Design the piston for a 40 mm air cylinder whose rod also takes side blows. Heights are from the cylinder's closed lower end, with the piston down.

A cover plate lies on the piston at 19 mm. Through it comes a 14 mm stud, down to 13.5 mm, then an M10 thread to 1.3 mm, with a 20 x 2 mm washer and a nut 16 mm across flats and 8.4 mm high, tightened by socket.

It carries a 38 x 28 x 3 mm ring magnet under the plate, sensed from outside; a 14 x 1.5 mm O-ring on the stud; a 40 x 32 x 3 mm seal; a guide ring 3.9 mm wide and 1.52 mm thick, for a groove of nominally 4 x 1.55 mm; and below, a snap-in bumper, 34 mm at its wide face, 2.5 mm thick, with 15 degree sides.

An air hole opens in the wall from 0.1 to 3.1 mm and must not be blocked. The true bore begins at 4.8 mm. The guide ring takes 2.7 kN, and air up to 1.0 MPa acts. Annual quantity: 5,000.

Aluminium 6061-T6 keeps the magnet's field free to reach the switches. The piston is turned, with lands and grooves in one chucking, and conversion coated.

It is 18 mm high, so its underside stops 1 mm above the cylinder's end, on the bumper. The lowest 2 mm are relieved to 37 mm, which lets air from the hole get under the piston. The guide ring's groove starts 3.9 mm up. That puts the ring at 4.9 mm, just inside the true bore, and as low as it can go, for the longest hold against side blows. The seal groove lies above it.

A 24 mm pocket, 12 mm deep, takes nut and socket and leaves a 6 mm web to clamp. The pocket's mouth is a dovetail for the bumper. On top, a 27.8 mm hub 3.2 mm high centres the magnet and keeps the clamping force off it. The O-ring's groove is cut into the hub's top.

The part in CadQuery (millimetres):

```python
"""Piston. z = 0 is its underside, 1 mm above the cylinder's closed lower end when the piston is down."""

from math import radians, tan
import cadquery as cq

BORE = 40  # H8
EDGE = 0.3
GLAND_DEPTH = 1.2
GLAND_W = 2
STUD_D = 14
PISTON_D, PISTON_H = 39.6, 14.8
SKIRT_D, SKIRT_H = 37, 2  # relieved, so that the airway stays open
HUB_TOP = 18
POCKET_D, POCKET_DEPTH = 24, 12  # takes the nut and its socket
WEAR_GROOVE_D, WEAR_GROOVE_W, WEAR_GROOVE_Z = 36.9, 4.15, 3.9  # ISO 10766, 4 x 1.55
SEAL_GROOVE_D, SEAL_GROOVE_W, SEAL_GROOVE_Z = 32, 3.25, 9.5
MAGNET_BORE = 28
HUB_D = MAGNET_BORE - 0.2
BUMPER_D = 34
BUMPER_SUNK = 1.5
DOVETAIL = 15
DOVETAIL_MOUTH = BUMPER_D - 2 * BUMPER_SUNK * tan(radians(DOVETAIL))


def half_section(*corners):
    """The half section of a round piece about Z, from its corners as (diameter, z)."""
    return cq.Workplane("XZ").polyline([(d / 2, z) for d, z in corners]).close()


def groove(inner_d, outer_d, z, width):
    """The half section of a square groove that begins at z."""
    return half_section((inner_d, z), (outer_d, z), (outer_d, z + width), (inner_d, z + width))


def rims(part, *places):
    """The circular edges about Z at the given (diameter, z)."""
    return part.edges("%CIRCLE").filter(
        lambda e: any(abs(e.radius() - d / 2) < 1e-4 and abs(e.Center().z - z) < 1e-4 for d, z in places)
    )


gland_d, gland_floor = STUD_D + 2 * GLAND_DEPTH, HUB_TOP - GLAND_W

# Skirt, lands and the magnet's hub; inside, the O-ring's gland, the nut's pocket and the bumper's dovetail
piston = half_section(
    (DOVETAIL_MOUTH, 0), (SKIRT_D, 0), (SKIRT_D, SKIRT_H), (PISTON_D, SKIRT_H), (PISTON_D, PISTON_H), (HUB_D, PISTON_H),
    (HUB_D, HUB_TOP), (gland_d, HUB_TOP), (gland_d, gland_floor), (STUD_D, gland_floor), (STUD_D, POCKET_DEPTH),
    (POCKET_D, POCKET_DEPTH), (POCKET_D, BUMPER_SUNK), (BUMPER_D, BUMPER_SUNK),
).revolve(360, (0, 0, 0), (0, 1, 0))
piston = piston.cut(groove(WEAR_GROOVE_D, BORE, WEAR_GROOVE_Z, WEAR_GROOVE_W).revolve(360, (0, 0, 0), (0, 1, 0)))
piston = piston.cut(groove(SEAL_GROOVE_D, BORE, SEAL_GROOVE_Z, SEAL_GROOVE_W).revolve(360, (0, 0, 0), (0, 1, 0)))
piston = rims(
    piston, (SKIRT_D, 0), (PISTON_D, SKIRT_H), (PISTON_D, PISTON_H), (HUB_D, HUB_TOP), (gland_d, HUB_TOP)
).chamfer(EDGE)

result = piston
```
